- Lies under a mower's spinning blade disc and glides on the grass, so that the disc does not rub; it turns freely.
- Datum: the spindle axis; the plate's upper face is z = 0.
- Above it: a bearing housing with a 38 mm flange and four pilot holes for 2.9 mm screws on a 30 mm circle. The housing's ball bearing, 22 mm outside with an inner ring of 12.5 mm, is open at z = 0 and must be kept in.
- A 10 mm washer and its screw turn with the spindle at the centre.
- Disc: 176 mm across, underside at z = 8.5. Three blade screws at 82 mm radius, heads 9.6 mm, must come out past the plate. The blades on them reach out to 110 mm from the axis.
- Load: 40 N upward at the edge, on a bump.
- Wet grass, grit. 20,000 a year.

A flat disc does the whole job, so one stroke of a compound die makes it.

- At 187 mm across it covers the disc with 5.5 mm to spare all round, and leaves the blade tips free.
- It is 1.5 mm thick. On a bump the moment at the flange is 40 x 74.5 = 3.0 N m. Across the 38 mm flange alone that would be about 210 MPa, just above the 190 MPa or so at which 5052-H32 yields. The plate beside the flange takes a share, so it may hold, but a bump test must confirm it.
- This aluminium does not rust, and at about 110 g it adds little to the spindle's load.
- The 16 mm centre hole clears the turning washer and inner ring, yet holds the bearing's outer ring in its housing.
- A single 11 mm hole at 82 mm radius serves all three blade screws in turn. Three holes would let in more grass.

The model, in CadQuery:

```python
"""Skid plate. Here z = 0 is its underside; the upper face, the brief's datum, lies at z = 1.5."""

import cadquery as cq

CLEAR = {2.9: 3.3, 3.5: 4, 4.2: 4.8}
BLADE_PIVOT_R = 82
PLATE_D = 187
PLATE_T = 1.5
PLATE_PCD = 30
PLATE_BORE = 16
ACCESS_D = 11

plate = (
    cq.Workplane("XY")
    .circle(PLATE_D / 2)
    .circle(PLATE_BORE / 2)
    .polarArray(PLATE_PCD / 2, 0, 360, 4)
    .circle(CLEAR[2.9] / 2)
    .pushPoints([(BLADE_PIVOT_R, 0)])
    .circle(ACCESS_D / 2)
    .extrude(PLATE_T)
)

result = plate
```
